This is the right-hand long member of a 4 m robot floor track. Measure from its near end, underside and inner side, in mm.

End plates close it at 0 and 3,970. It stands on five foot plates, centred at 135 and then every 925. Its top, 160 up, carries a 60 wide guide seat centred 100 from the inner side, and a 35 wide rack seat that starts at the inner side. A side panel lies against its outer side, 160 from the inner one. The panel's nine M4 screws enter there, 118 up, at 135 and then every 462.5. A shelf's two M8 screws enter at 15 and 83, 136 up, and pull 750 N each.

Guide blocks press down with 6 kN each, 810 apart. Sag under a block: at most 0.05. All neighbours except panel and shelf are welded on. We need 60 a year.

The seats and the panel fix the outside at 160 x 160, so the choice is what fills it. The guide's line runs 20 mm off the middle, which twists the beam, and a closed section resists that far better than an open one. I take a hot-finished square hollow section in S235 and saw it to 3,970 mm.

With an 8 mm wall, 6 kN at the middle of a 925 mm span gives about 1.4 kN m and 6 MPa. The sag is 0.025 mm, half of what is allowed.

The wall also has to hold threads. Eight millimetres gives the M4 screws two diameters and the M8 screws one, which is enough for 750 N, so neither needs an insert or a welded nut. All eleven holes are in the outer side and can be drilled in one setting. The top stays plain, because the seats bring their own threads.

The model, in FreeCAD:

```python
"""Right beam. The origin is the middle of its near end, 80 above the underside and 80 from the inner side; x points to the outer side, y along the beam, z up."""

import FreeCAD as App
import Part
from FreeCAD import Vector

LENGTH = 4000
FOOT_INSET, FOOT_COUNT = 150, 5
FOOT_PITCH = (LENGTH - 2 * FOOT_INSET) / (FOOT_COUNT - 1)
SOLE_T = 20
FOOT_T = 20
FOOT_LIFT = 2
BED_Z = SOLE_T + FOOT_LIFT + FOOT_T
BEAM, BEAM_WALL, BEAM_R = 160, 8, 12  # EN 10210 square hollow section
END_T = 15
BEAM_L = LENGTH - 2 * END_T
STATIONS = [FOOT_INSET + k * FOOT_PITCH / 2 for k in range(2 * FOOT_COUNT - 1)]
COVER_SCREW_Z = 160  # a screw at each station: the middle one locates the cover, the others lie in slots
SHELF_L = 120
SHELF_Y = 4
SHELF_Z = 148
SHELF_SCREW_Z = SHELF_Z + 30
SHELF_SCREW_YS = [SHELF_Y + SHELF_L / 2 + s * 34 for s in (-1, 1)]
COVER_TAPS = [(y - END_T, COVER_SCREW_Z - BED_Z - BEAM / 2) for y in STATIONS]


def rounded_bar(wide, high, radius, length):
    bar = Part.makeBox(wide, length, high, Vector(-wide / 2, 0, -high / 2))
    return bar.makeFillet(radius, [e for e in bar.Edges if abs(e.Length - length) < 1e-6])


def box_section(wide, high, wall, radius, length):
    outer = rounded_bar(wide, high, radius, length)
    inner = rounded_bar(wide - 2 * wall, high - 2 * wall, radius - wall, length)
    return outer.cut(inner)


def side_hole(radius, y, z):
    return Part.makeCylinder(radius, 3 * BEAM_WALL, Vector(BEAM / 2 - 2 * BEAM_WALL, y, z), Vector(1, 0, 0))


beam = box_section(BEAM, BEAM, BEAM_WALL, BEAM_R, BEAM_L)
holes = [side_hole(8 / 2, y - END_T, SHELF_SCREW_Z - BED_Z - BEAM / 2) for y in SHELF_SCREW_YS]
holes += [side_hole(4 / 2, y, z) for y, z in COVER_TAPS]
beam = beam.cut(holes)

result = beam
Part.show(result)
```
